- The video lead of a hand-carried adapter has a ferrite sleeve that suppresses interference. This part fixes the sleeve on the lead and protects it from knocks.
- Sleeve: 16 outside, 8 bore, 28 long, brittle.
- Lead: 5 diameter, PVC jacket, running through the sleeve on its axis.
- The sleeve must sit centred on the lead and not slide or rattle.
- It hangs free between box and plug, is dropped on floors and gets pulled through racks.
- 10,000 a year, in room air up to 35 °C.

The sleeve's bore is 3 mm larger than the lead, so something has to fill that space as well as wrap the outside. Soft PVC, moulded over sleeve and jacket in one shot, does both and grips the PVC jacket.

The cover is 20 mm in diameter, which puts 2 mm over the ferrite, and 40 mm long, which puts 6 mm beyond each end. An 11 mm collar, 2 mm long, steps down to the lead at both ends.

The sleeve must not drift when the melt comes in. Pins in both mould halves hold it, and leave four holes on each face, 1.3 mm wide at the mouth. The solid ends are thicker than the rest, so slots 1.5 mm wide core them out. Ten shallow grooves run round the body, and a flat panel lies on each face. At the panels, 1.3 mm of PVC still covers the ferrite.

The part in FreeCAD (millimetres):

```python
"""Ferrite cover."""

import math

import FreeCAD as App
import Part
from FreeCAD import Vector

VGA_LEAD_D = 5
SLEEVE_D, SLEEVE_BORE, SLEEVE_L = 16, 8, 28
COVER_D, COVER_L, COLLAR_D, COLLAR_L = 20, 40, 11, 2
COVER_GROOVES, COVER_PITCH, COVER_PANEL = 10, 2.8, (5.5, 16)
COVER_PINS, COVER_SLOTS, COVER_SLOT = (8.6, 11.2), (11.4, 33.5), (5, 1.5)
GROOVE_DEPTH = 0.4

X, Y, Z = Vector(1, 0, 0), Vector(0, 1, 0), Vector(0, 0, 1)


def make_ferrite():
    start = Vector(0, -SLEEVE_L / 2, 0)
    sleeve = Part.makeCylinder(SLEEVE_D / 2, SLEEVE_L, start, Y)
    return sleeve.cut(Part.makeCylinder(SLEEVE_BORE / 2, SLEEVE_L, start, Y))


def make_face(points):
    return Part.Face(Part.makePolygon(points + points[:1]))


def round_edges(shape, edge_radius, fillet):
    edges = [
        e for e in shape.Edges
        if isinstance(e.Curve, Part.Circle) and abs(e.Curve.Radius - edge_radius) < 1e-4
    ]
    return shape.makeFillet(fillet, edges)


def make_slot(length, width, height, growth):
    """Slot along X that widens by growth on every side towards its top."""
    r, top_r = width / 2, width / 2 + growth
    x = (length - width) / 2
    middle = make_face([
        Vector(-x, -r, 0),
        Vector(-x, r, 0),
        Vector(-x, top_r, height),
        Vector(-x, -top_r, height),
    ]).extrude(Vector(2 * x, 0, 0))
    right = Part.makeCone(r, top_r, height, Vector(x, 0, 0), Z, 180)
    right = right.rotated(Vector(x, 0, 0), Z, -90)
    left = right.rotated(Vector(0, 0, 0), Z, 180)
    return middle.multiFuse([right, left]).removeSplitter()


def grid(pitch):
    return [(sx * pitch[0] / 2, sy * pitch[1] / 2) for sx in (-1, 1) for sy in (-1, 1)]


half = COVER_L / 2
end = [(COVER_D / 2, half - 0.3), (COLLAR_D / 2, half), (COLLAR_D / 2 - 0.2, half + COLLAR_L - 0.2), (VGA_LEAD_D / 2, half + COLLAR_L)]
profile = [Vector(r, -y, 0) for r, y in end[::-1]] + [Vector(r, y, 0) for r, y in end]
cover = make_face(profile).revolve(Vector(0, 0, 0), Y, 360)
cover = round_edges(cover, COVER_D / 2, 2)
cover = round_edges(cover, COLLAR_D / 2 - 0.2, 1)

grooves = []
for i in range(COVER_GROOVES):
    r, y = COVER_D / 2, (i - (COVER_GROOVES - 1) / 2) * COVER_PITCH
    groove = make_face([
        Vector(r + GROOVE_DEPTH, y, 0),
        Vector(r, y + GROOVE_DEPTH, 0),
        Vector(r - GROOVE_DEPTH, y, 0),
        Vector(r, y - GROOVE_DEPTH, 0),
    ])
    grooves.append(groove.revolve(Vector(0, 0, 0), Y, 360))
cover = cover.cut(grooves)

panel = Part.makeBox(
    COVER_PANEL[0], COVER_PANEL[1], 1,
    Vector(-COVER_PANEL[0] / 2, -COVER_PANEL[1] / 2, COVER_D / 2 - 0.7),
)
# slots, and the holes of the pins that hold the ferrite in the mould
bottom, height = COVER_D / 7, COVER_D / 2
growth = height * math.tan(math.radians(1))
pins = [
    Part.makeCone(0.55, 0.55 + growth, height, Vector(x, y, bottom), Z)
    for x, y in grid(COVER_PINS)
]
slot = make_slot(*COVER_SLOT, height, growth)
slots = [slot.translated(Vector(x, y, bottom)) for x, y in grid(COVER_SLOTS)]

for angle in (0, 180):
    cover = cover.cut([s.rotated(Vector(0, 0, 0), X, angle) for s in [panel] + pins + slots])

result = cover.cut(make_ferrite())
Part.show(result)
```
